The rear ends of a delivery robot's shelves hang between two upright tubes on small brackets, which must take up the scatter of welded frames. From the corner between a tube's inner face and a shelf's underside, the tube has an M5 thread 12 mm down, flush with its face; the shelf has an M5 nut 28 mm in, with a flange 15.5 mm across, that may lie 2 mm off in any direction; the shelf's side rim starts 2 mm in; and at the top another bracket of the same kind stands 15.5 mm away along the shelf and 10 mm lower. A full tray set down on one corner puts 150 N on one bracket, and 1,600 are needed a year.

A slice of 40 x 20 x 5 mm angle in 6061-T6 needs a saw, a drilling jig and no bending. It is 15 mm wide, because two of them stand side by side at 15.5 mm.

The 40 mm leg goes under the shelf and the 20 mm leg lies on the tube with a 5.5 mm hole. The angle has sharp edges, so the shelf's rim can bear on it only 2 mm from the tube.

The shelf's hole is 9 mm wide, which gives an M5 screw 2 mm of float all round. The nut's flange bridges it from above and a thick washer from below.

The upright leg is weakest across its screw hole, where 9.5 mm of width is left, and the load acts 25.5 mm from the leg's middle. 150 N x 25.5 mm over 9.5 x 5² / 6 mm³ gives 97 MPa, less than half the yield strength of 6061-T6.

The part in OpenSCAD (millimetres):

```openscad
// Bracket. Sawn from sharp-edged angle, so that the shelf's side rim bears on it beside the heel; origin at the heel, z down.

$fn = 96;

WIDTH = 360;
CLEAR_5 = 5.5;  // ISO 273 clearance hole
BASE_Y = WIDTH / 2;
FRAME_T = 20;
FRAME_INSET = 2;
FRAME_Y = BASE_Y - FRAME_INSET - FRAME_T / 2;
SHELF_GAP = 2;  // to each side frame; the brackets' wide holes take up the frames' scatter
BRACKET_Y = FRAME_Y - FRAME_T / 2;
RIB_Y = 130;
BRACKET_LEGS = [40, 20];
BRACKET_T = 5;
BRACKET_DROP = 12;
BRACKET_W = 15;
BRACKET_HOLE = 5 + 2 * SHELF_GAP;

eps = 0.01;

module angle(legs, thickness, width) {
    long = legs[0];
    short = legs[1];
    rotate([90, 0, 90])
        linear_extrude(width, center = true)
            polygon([
                [0, 0], [long, 0], [long, thickness],
                [thickness, thickness], [thickness, short], [0, short]
            ]);
}

module bracket() {
    difference() {
        angle(BRACKET_LEGS, BRACKET_T, BRACKET_W);
        translate([0, BRACKET_Y - RIB_Y, -eps])
            cylinder(d = BRACKET_HOLE, h = BRACKET_T + 2 * eps);
        translate([0, -eps, BRACKET_DROP])
            rotate([-90, 0, 0])
                cylinder(d = CLEAR_5, h = BRACKET_T + 2 * eps);
    }
}

bracket();
```
